A cooking grate in a smoker's drum slides on two flat rails, and this part is the side of its frame that runs on one of them. It joins front and rear bars of 25 mm square section, mitred at 45° and 668 long over the corners; expanded mesh, and hooks and guides of 3 mm steel, are welded to its inner face. Pushed home, the frame's rear is 345 behind the drum's axis, with 690 from there to the shut door; the rails end 338 in front of the axis, and the grate draws out by 416 with 12.5 kg of food on it, at up to 160 °C, with no coating allowed near food and 480 sides needed a year.

The side continues the end bars, so it is the same 25 mm square tube, with a 1.5 wall, sawn at 45° at both ends. The mitres close the tube at the corners, so grease can't run in. Its flat underside slides on the rail.

Length is grate area, so I take 660 of the 690 available and leave 30 behind the door.

Fully drawn, the front stands 393 beyond the rails. With about 5.9 kg for the grate itself, each side carries 90 N, spread over its length. The moment at the rail's end is 90 x 393² / (2 x 660) = 10.5 Nm, and on about 1 cm³ that is 10 MPa. The wall is thus set by welding, and a light grate is easier to pull. The steel is mild and bare, wiped with cooking oil.

The part in FreeCAD (millimetres):

```python
"""Lower grate side, with the origin at the tube's middle, not on the drum's axis.

Z runs along the rail, Y is up, and +X faces out of the grate.
"""

import FreeCAD as App
import Part
from FreeCAD import Vector

TUBE = 25
TUBE_WALL = 1.5
TUBE_R = 2.5
length = 660


def rounded_bar(width, radius):
    bar = Part.makeBox(width, width, length, Vector(-width / 2, -width / 2, -length / 2))
    long_edges = [e for e in bar.Edges if abs(e.tangentAt(e.FirstParameter).z) > 0.99]
    return bar.makeFillet(radius, long_edges)


bore = rounded_bar(TUBE - 2 * TUBE_WALL, TUBE_R - TUBE_WALL)

# 45 degree mitres at both ends, with the long side at +X
profile = Part.makePolygon(
    [
        Vector(-TUBE, -TUBE, -(length - TUBE) / 2 + TUBE),
        Vector(TUBE, -TUBE, -(length - TUBE) / 2 - TUBE),
        Vector(TUBE, -TUBE, (length - TUBE) / 2 + TUBE),
        Vector(-TUBE, -TUBE, (length - TUBE) / 2 - TUBE),
        Vector(-TUBE, -TUBE, -(length - TUBE) / 2 + TUBE),
    ]
)
mitre = Part.Face(profile).extrude(Vector(0, 2 * TUBE, 0))

result = rounded_bar(TUBE, TUBE_R).cut(bore).common(mitre)
Part.show(result)
```
